A laser marker stands on a flat aluminium plate, 600 mm wide, 660 long and 10 thick, which bends too much. Please design the stiffener that goes under it; two run side by side along the 660 mm.

Take the stiffener's middle as datum. A table axis crosses above it at −250 mm, and a column with the laser head stands at +265 mm. As the table travels, its moment on the plate at −250 changes by about 70 N m, and the head must not tilt noticeably against the work.

The plate's underside is 15 mm above the bench. Self-adhesive rubber pads, 30 mm across and 3 thick, should carry the stiffener at −282, −90 and +260. The plate can be tapped M5 right through wherever you need it, but nothing may stand above its top. We build 400 of these a year.

The gap is 15 mm and the pads take 3, so the rib is 12 mm high. Flat bar of 40 × 12 mm in 6061 is a stock size: it is sawn to 600 mm, which spans both table axis and column, and only needs drilling, counterboring and anodising.

The bare plate has a second moment of 600 × 10³ / 12 = 50,000 mm⁴. With two ribs fixed so that they cannot slip, the section reaches about 160,000.

Slip is what the eight M5 screws must prevent. Three of them sit within 60 mm of each other, at −258, −230 and −200, where the table's moment comes in. The others are spread towards the column.

Counterbores 5.5 mm deep hide the 5 mm heads, so only the pads touch the bench. An M5 × 16 screw then has 6.5 mm in the rib and 9.5 in the 10 mm plate, and stays below its top. All holes keep clear of the pads.

CAD program (OpenSCAD, mm):

```openscad
// Base rib.

$fn = 96;
eps = 0.01;

CLEARANCE = 5.5;  // M5
COUNTERBORE = 9.5;

RIB_L = 600;
RIB_W = 40;
RIB_H = 12;
RIB_HOLES = [-258, -230, -200, -30, 70, 170, 230, 290];  // closest where the table's moment comes in
SINK = 5.5;

// A through hole going up from its mouth, with the counterbore at the mouth.
module counterbored(d, depth, head, sink) {
    translate([0, 0, -eps]) {
        cylinder(d = d, h = depth + 2 * eps);
        cylinder(d = head, h = sink + eps);
    }
}

difference() {
    translate([-RIB_W / 2, -RIB_L / 2, -RIB_H])
        cube([RIB_W, RIB_L, RIB_H]);

    for (y = RIB_HOLES)
        translate([0, y, -RIB_H])
            counterbored(CLEARANCE, RIB_H, COUNTERBORE, SINK);
}
```
